An 11 kg battery is lowered by hand into a steel bay of a delivery robot. The bay is 215 mm long and the battery 203 mm, so it needs guiding and must not knock to and fro when the robot brakes hard, at up to 1.5 m/s².

Heights are from the bay's floor.
- The battery stands from 3 to 131 mm and is 226 mm wide.
- Both end walls are flat steel. One has openings up to 58 mm and again from 104 mm, with plain metal between.
- At that end the battery's sockets begin at 106 mm, and their plugs must stay free.
- The battery should go in and out without force, and its plastic case must not be scratched.

Each of the 50 robots a year needs one piece at each end.

The spare length is 12 mm, so each end gets a strip 5.5 mm thick, which leaves about 0.5 mm of play a side. Rubber would grip the case on the way down, so I use hard PVC, which slides and is softer than steel.

The strip is 40 mm high and stands from 60 to 100 mm. There it has plain wall behind it on both ends and stays 6 mm below the sockets. Its top is bevelled over 4.5 mm, down to a 1 mm edge, so a battery that comes down a little off is led in and doesn't land on a ledge.

Braking puts only 11 × 1.5 = 17 N on it. Over a length of 120 mm that is nothing, and bonding holds it without holes in the wall. The bevel runs along the whole strip, so pieces are simply sawn off a length.

CAD program (CadQuery, mm):

```python
"""Chock. A hard, bevelled strip; its back is at y = 0, and its foot at z = 0, which is 60 mm above the bay's floor."""

import cadquery as cq

CHOCK = (120, 40)
CHOCK_T = 5.5
CHOCK_LEAD = 4.5

CHOCK_SECTION = [(0, 0), (CHOCK_T, 0), (CHOCK_T, CHOCK[1] - CHOCK_LEAD), (1, CHOCK[1]), (0, CHOCK[1])]

result = cq.Workplane("YZ").polyline(CHOCK_SECTION).close().extrude(CHOCK[0] / 2, both=True)
```
